Close the top and back of a small toy gearmotor's case, 31.8 mm square. Heights count from the underside of its front half; the back half hangs 3.2 to 3.8 mm lower. The front half ends at 16.0 mm and carries the 9 V plug, 8 mm ahead of the middle; the back half ends at 22.4 mm and carries a plate. Both grip 4.88 mm studs on an 8 mm pitch and pull with about 10 N.

The case has a seat at 14.9 mm on three sides, two front openings 11.5 mm either side, upper edges at 8.2 mm, and two at the back, 5 mm either side, edges at -2.6 mm. Two contacts of 0.3 mm strip stand 6.14 mm either side of the plug's middle. A 0.8 mm circuit board hangs below them; seen from the front, one of its two 1.5 mm holes lies 9.4 mm left of the plug's middle and 3.4 mm ahead of it, the other as far right and behind. Gear wheels under the front half reach up to 14.6 mm. A 3.2 x 1.6 mm lead runs under the plate. The core motor's top lies at 19.5 mm, its rear face 13.3 mm behind the middle. 50,000 a year.

One ABS moulding carries studs, contacts, board and rear wall. The 1.1 mm ledge lies on the case's seat, which takes the push of the plug.

Four hooks hold it without screws. Each front hook is 1 mm thick and bends 0.4 mm over 6.75 mm: 1.5 x 1 x 0.4 / 6.75² = 1.3 % strain, acceptable for a snap made once. The back hooks are short and spring in with the wall. A rib above each stops the core motor.

Slots through the four plug studs let the contacts' rings rise into the studs' sides, and a nib in each groove presses the contact against them. Two 1.4 mm pegs pass through the board and are melted to 2.4 mm heads. The lead lies in a groove 3.6 wide and 1.85 deep, so the plate above sits flat. Slides form the barbs and the back wall's outside. The studs beside the groove stand 3.12 mm apart and overhang it by 0.24 mm a side, so a tongue on the back slide must form the groove too, and the lead is pressed in between them.

The part in CadQuery (millimetres):

```python
"""Motor lid. The stepped top and the back wall: 9 V studs on the ledge, two pegs under it that are staked over the board, a groove for the lead, four hooks."""

import cadquery as cq
from math import radians, sqrt, tan

PITCH = 8
PLATE = 3.2
GAP = 0.1  # every outline stands this far inside the grid
STUD_D, STUD_H, STUD_EDGE = 4.88, 1.7, 0.2
STUD_BORE = 3  # of open studs
ROOF = 1.1
DRAFT = 0.6
SLOPE = tan(radians(DRAFT))
HALF_4 = 2 * PITCH - GAP
AXLE_LEAD = 0.3
GRIP = 0.04  # of a push fit: twice the sum of the 0.01 to which a brick maker holds each face
LEDGE_Z = 5 * PLATE
TOP_Z = 7 * PLATE
SHELL, LEDGE = 1.2, 1.1
CASE_IN = HALF_4 - SHELL
SIDE_FLOOR_Z = -0.2
WELL_Z = -1.6
WELL_X = 6.8
GROOVE_W, GROOVE_DEPTH = 3.6, 1.85  # for the lead, under the plate
SEAM = 0.1
HOOK_W, HOOK_T, BARB, BARB_H, BARB_LAND = 2.6, 1, 0.5, 0.9, 0.3
FRONT_HOOK_X, FRONT_HOOK_Z, REAR_HOOK_X, REAR_HOOK_Z, REAR_HOOK_T = 11.5, 8.2, 5, -2.6, 0.9
CORE_RIB, RIB_KNEE_Z = 1.25, 2  # the lid's ribs behind the core motor; they fall away under the knee, where the back wall springs in
BOARD_T = 0.8
BOARD_STANDOFF = 0.3
BOARD_PEG = (9.4, -3.4)
BOARD_PEG_D = 1.4
STANDOFF_D = 2.6
STAKE_D, STAKE_H = 2.4, 0.6  # the head that each peg is melted down to
PLUG_Y = -PITCH  # its middle on the motor
STRIP = 0.3
RING_R = STUD_D / 2 - STRIP  # inside of the quarter ring on a stud
RING_TIP = 0.6
FINGER_W, FINGER_SET = 0.9, 0.3
WEB_X = PITCH / 2 + RING_R
WEB_Y = PITCH / 2 + FINGER_SET + FINGER_W
WINDOW_W, WINDOW_PLAY, WINDOW_LEAD, WINDOW_LEAD_H = 0.7, 0.03, 0.25, 0.4
MOTOR_WEB_H = 0.6
NIB_X, NIB_L = WEB_X + STRIP - GRIP / 2, 4  # in each groove of the lid, a nib holds the contact's rings against their studs
SIDES = (-1, 1)


def block(x0, x1, y0, y1, z0, z1):
    """A box between its six faces."""
    return (cq.Workplane(origin=((x0 + x1) / 2, (y0 + y1) / 2, (z0 + z1) / 2))
            .box(abs(x1 - x0), abs(y1 - y0), abs(z1 - z0)))


def stud(hollow=False):
    part = cq.Workplane().circle(STUD_D / 2).extrude(STUD_H).faces(">Z").edges().fillet(STUD_EDGE)
    if hollow:
        part = part.faces(">Z").workplane().hole(STUD_BORE)
    return part


def studs(origin, dx, dy, nx, ny, hollow=False):
    """A grid of studs about this origin."""
    one = stud(hollow).val()
    return cq.Workplane(origin=origin).rarray(dx, dy, nx, ny).eachpoint(lambda loc: one.moved(loc), True)


def peg(diameter, length, lead=AXLE_LEAD):
    """A round pin up from z = 0, with a lead-in at its tip."""
    return cq.Workplane().circle(diameter / 2).extrude(length).faces(">Z").edges().chamfer(lead)


def ring_windows():
    """What is cut away by the four studs of a 9 V face for the contacts to rise through; each slot has a lead-in below."""
    def slot(z, inner):
        outer = RING_R + WINDOW_W
        finger, tip = FINGER_SET + FINGER_W + WINDOW_PLAY, RING_TIP + WINDOW_PLAY
        return (cq.Workplane(origin=(0, 0, z))
                .moveTo(-inner, -finger)
                .lineTo(-inner, 0)
                .threePointArc((-inner / sqrt(2), inner / sqrt(2)), (0, inner))
                .lineTo(tip, inner)
                .lineTo(tip, outer)
                .lineTo(0, outer)
                .threePointArc((-outer / sqrt(2), outer / sqrt(2)), (-outer, 0))
                .lineTo(-outer, -finger)
                .close().val())

    one = cq.Workplane(obj=cq.Solid.makeLoft(
        [slot(-LEDGE, RING_R - WINDOW_LEAD), slot(WINDOW_LEAD_H - LEDGE, RING_R), slot(STUD_H, RING_R)], True))
    pair = one.translate((-PITCH / 2, -PITCH / 2, 0)).union(one.translate((-PITCH / 2, PITCH / 2, 0)))
    return pair.union(pair.rotate((0, 0, 0), (0, 0, 1), 180))


def inner_x(z):
    """Inside of the case's drafted side wall at this height."""
    return CASE_IN - (TOP_Z - z) * SLOPE


def back_opening(less):
    """Corners of the room behind the step, which the lid's back wall fills."""
    half = [(WELL_X - less, WELL_Z + less), (WELL_X - less, SIDE_FLOOR_Z + less),
            (inner_x(SIDE_FLOOR_Z) - less, SIDE_FLOOR_Z + less), (inner_x(TOP_Z + SEAM) - less, TOP_Z + SEAM)]
    return half + [(-x, z) for x, z in reversed(half)]


MOTOR_WEB_Z = (-LEDGE, MOTOR_WEB_H - LEDGE)
staked = True  # as it is with the board on; the mould is made from False, whose straight pegs pass through the board's holes

front, step = -CASE_IN + SEAM, (TOP_Z - LEDGE_Z) * SLOPE
hook_face, back = front + SEAM, CASE_IN - SEAM
catch_front, catch_rear = FRONT_HOOK_Z - SEAM / 2, REAR_HOOK_Z - SEAM / 2

part = (
    cq.Workplane("YZ")
    .polyline([(front, LEDGE_Z), (front, LEDGE_Z - LEDGE), (GAP + LEDGE, LEDGE_Z - LEDGE), (GAP + LEDGE + step, TOP_Z - ROOF),
               (CASE_IN - (TOP_Z - WELL_Z) * SLOPE, TOP_Z - ROOF), (CASE_IN, WELL_Z), (HALF_4, WELL_Z), (HALF_4, TOP_Z),
               (GAP + step, TOP_Z), (GAP, LEDGE_Z)])
    .close()
    .extrude(CASE_IN, both=True)
    .intersect(cq.Workplane("XZ").polyline(back_opening(SEAM)).close().extrude(HALF_4, both=True))
    .union(block(-GROOVE_W / 2 - LEDGE, GROOVE_W / 2 + LEDGE, LEDGE, HALF_4, TOP_Z - GROOVE_DEPTH - LEDGE + SEAM, TOP_Z))
    .cut(block(-GROOVE_W / 2, GROOVE_W / 2, 0, HALF_4, TOP_Z - GROOVE_DEPTH, TOP_Z))
    .union(studs((0, PITCH, TOP_Z), PITCH, PITCH, 4, 2))
    .union(studs((0, PLUG_Y, LEDGE_Z), PITCH, PITCH, 2, 2))
    .union(studs((0, PLUG_Y, LEDGE_Z), 3 * PITCH, PITCH, 2, 2, hollow=True))
    .cut(ring_windows().translate((0, PLUG_Y, LEDGE_Z)))
)

if staked:
    head = cq.Workplane().circle(STAKE_D / 2).extrude(STAKE_H)
else:
    head = peg(BOARD_PEG_D, STAKE_H * (STAKE_D / BOARD_PEG_D) ** 2)
board_peg = (
    cq.Workplane().circle(STANDOFF_D / 2).extrude(BOARD_STANDOFF)
    .faces(">Z").workplane().circle(BOARD_PEG_D / 2).extrude(BOARD_T)
    .union(head.translate((0, 0, BOARD_STANDOFF + BOARD_T)))
    .rotate((0, 0, 0), (1, 0, 0), 180)
)

for side in SIDES:
    part = part.cut(block(side * WEB_X, side * (WEB_X + WINDOW_W), PLUG_Y - WEB_Y - SEAM, PLUG_Y + WEB_Y + SEAM,
                          LEDGE_Z - LEDGE, LEDGE_Z + MOTOR_WEB_Z[1]))  # takes a contact's web, clear of the wheels
    (mouth, end), outer = MOTOR_WEB_Z, WEB_X + WINDOW_W
    corners = ((outer, mouth), (outer, end), (NIB_X, end), (NIB_X, mouth + WINDOW_LEAD), (NIB_X + WINDOW_LEAD, mouth))
    nib = (
        cq.Workplane("XZ", origin=(0, PLUG_Y, 0))
        .polyline([(side * x, LEDGE_Z + z) for x, z in corners])
        .close()
        .extrude(NIB_L / 2, both=True)
    )
    part = part.union(nib)
    part = part.union(board_peg.translate((-side * BOARD_PEG[0], PLUG_Y + side * BOARD_PEG[1], LEDGE_Z - LEDGE)))
    front_hook = (
        cq.Workplane("YZ", origin=(side * FRONT_HOOK_X, 0, 0))
        .polyline([(hook_face, LEDGE_Z - LEDGE), (hook_face, catch_front), (hook_face - BARB, catch_front),
                   (hook_face - BARB, catch_front - BARB_LAND), (hook_face, catch_front - BARB_H),
                   (hook_face + HOOK_T - SEAM, catch_front - BARB_H), (hook_face + HOOK_T, LEDGE_Z - LEDGE)])
        .close()
        .extrude(HOOK_W / 2, both=True)
    )
    part = part.union(front_hook)
    # the rib over each back hook stops the core motor, and ends flush with the hook
    sections = []
    for z, depth in ((WELL_Z + SEAM, REAR_HOOK_T + 2 * SEAM), (RIB_KNEE_Z, CORE_RIB), (TOP_Z - ROOF, CORE_RIB)):
        grow = (z - WELL_Z - SEAM) * SLOPE
        middle = (side * REAR_HOOK_X, CASE_IN + SEAM - (depth + grow) / 2, z)
        sections.append(cq.Workplane(origin=middle).rect(HOOK_W + 2 * grow, depth + grow).val())
    part = part.union(cq.Workplane(obj=cq.Solid.makeLoft(sections, True)))
    rear_hook = (
        cq.Workplane("YZ", origin=(side * REAR_HOOK_X, 0, 0))
        .polyline([(back - REAR_HOOK_T, catch_rear - BARB_H), (back, catch_rear - BARB_H), (back + BARB, catch_rear - BARB_LAND),
                   (back + BARB, catch_rear), (back, catch_rear), (back, WELL_Z + SEAM), (back - REAR_HOOK_T, WELL_Z + SEAM)])
        .close()
        .extrude(HOOK_W / 2, both=True)
    )
    part = part.union(rear_hook)

result = part
```
